The toy robot's head needs a silver face, set into the front of its helmet. Take the datum on the head's axis at the top of the lever that carries the head. The helmet's opening lies 6 ahead of the axis; it is 20 to 20.6 wide and its upper edge is 12 above the datum in the middle, rising to the sides. The helmet's brow projects 10 beyond the opening, and the face should stay behind it. A 2 mm screw runs up the axis into a 4 mm boss, whose end is 1.6 above the lever. The lever ends 5.7 ahead of the axis, so the chin can hang in front of it. The eyes and mouth must read from across a room, and little fingers mustn't pull the face off. We want 100,000 a year.

The 1.6 mm gap between lever and boss can hold the face without a fastener of its own. A tongue 1.8 thick at its root and 7.2 wide runs back into it. The face is laid on the lever and clamped when the helmet is screwed down. Draft thins the tongue to about 1.7 under the boss, which leaves 0.1 to clamp and may lift the helmet by as much. With 1.6 at the root it would be about 1.5 there and lie 0.1 loose in the gap. The screw passes through a 2.4 mm hole in the tongue, with 1.8 of plastic behind it. The hole must be cored by a slide. A slot open to the rear would save the slide, but then only the clamping would resist a forward pull; with the hole, the screw holds the face even if the grip fails. The grip is to be tested.

The mask is a faceted ABS shell, 1.3 mm thick, injection-moulded over a core and sprayed silver. It is 19.4 wide at the top, which leaves about 0.3 to the opening for paint and moulding scatter, and narrows to the chin. The nose ridge stands 9 ahead of the opening, just behind the brow.

A shelf inside the mask carries the tongue's pull into both cheeks. It is 1.8 thick where the tongue leaves it, like the tongue, as a step between them would catch on the core. Eyes, mouth and chin are sunk 0.6 mm, so they show by shadow close at hand. From across a room shadow in one silver isn't enough, and at 4 m good sight resolves about 1.2 mm, which a mouth 0.8 high would miss by 0.4. So the mouth is 1.4 high, like the eyes, and eyes and mouth are painted black through a stencil after the silver, which costs a second spraying.

The model, in CadQuery:

```python
"""Face. It looks along +z, with y upward; the brief's datum is at (0, 56, 213)."""

import math
import cadquery as cq

HEAD_AT = (0, -213)
NECK_Z = 56
FACE_Y = -219


def hull(points):
    """The convex solid around the points."""
    spots = [cq.Vector(*p) for p in points]
    sides = {}
    for a in spots:
        for b in spots:
            for c in spots:
                normal = (b - a).cross(c - a)
                if normal.Length < 1e-6:
                    continue
                heights = [(p - a).dot(normal) for p in spots]
                if max(heights) < 1e-6:
                    sides[tuple(k for k, h in enumerate(heights) if h > -1e-6)] = normal.normalized()
    faces = []
    for corners, normal in sides.items():
        rim = [spots[k] for k in corners]
        middle = sum(rim, cq.Vector(0, 0, 0)) * (1 / len(rim))
        u = (rim[0] - middle).normalized()
        v = normal.cross(u)
        rim.sort(key=lambda p: math.atan2((p - middle).dot(v), (p - middle).dot(u)))
        faces.append(cq.Face.makeFromWires(cq.Wire.makePolygon(rim, close=True)))
    return cq.Workplane(obj=cq.Solid.makeSolid(cq.Shell.makeShell(faces)))


def hollow(plate, foot, wall=1.5):
    """The room inside a faceted plate, open at its foot."""
    room = plate
    for face in plate.faces().vals():
        if abs(face.Center().z - foot) > 0.01:
            normal = face.normalAt()
            plane = cq.Plane(origin=face.Center() - normal * wall, normal=normal)
            room = room.cut(cq.Workplane(plane).rect(60, 60).extrude(30))
    return room


foot = -FACE_Y
mask = hull([(way * x, y, foot + z) for way in (-1, 1) for x, y, z in ((9.7, 67.7, 0), (9.2, 64, 0), (2.8, 52.8, 0), (8.2, 67.3, 4.4), (7.4, 64, 4.3), (1.4, 53.6, 5), (2.4, 67.3, 7.6), (2.8, 59, 7.4))])
nose_ridge = hull([(way * x, y, foot + z) for way in (-1, 1) for x, y, z in ((1.2, 67.2, 7), (2, 61.5, 7), (0.4, 66.8, 8.2), (0.7, 62.2, 9))])

rib = (
    cq.Workplane("back", origin=(0, NECK_Z + 0.9, foot + 8))
    .rect(16, 1.94)
    .extrude(8, taper=0.5)
    .intersect(mask)
)

# the tongue, clamped under the helmet's boss
tongue = (
    cq.Workplane("back", origin=(0, NECK_Z + 0.9, foot))
    .rect(7.2, 1.8)
    .extrude(9, taper=0.55)
)

# the screw's hole, cored by a slide
screw_hole = (
    cq.Workplane("XZ", origin=(0, NECK_Z - 1, -HEAD_AT[1]))
    .circle(1.2)
    .extrude(-4)
)

# eyes and mouth are painted black
eye = [(2.2, 64.6), (7, 65.4), (7.2, 66.7), (2.2, 66)]
marks = (
    cq.Workplane("XY", origin=(0, 0, foot + 3))
    .polyline(eye).close()
    .polyline([(-x, y) for x, y in eye]).close()
    .moveTo(0, 60).rect(5.2, 1.4)
    .polyline([(-1.3, 58), (0, 55), (1.3, 58)]).close()
    .extrude(7)
    .cut(mask.translate((0, 0, -0.6)))
)

result = (
    mask.union(nose_ridge)
    .cut(hollow(mask, foot, 1.3))
    .union(rib)
    .union(tongue)
    .cut(screw_hole)
    .cut(marks)
)
```
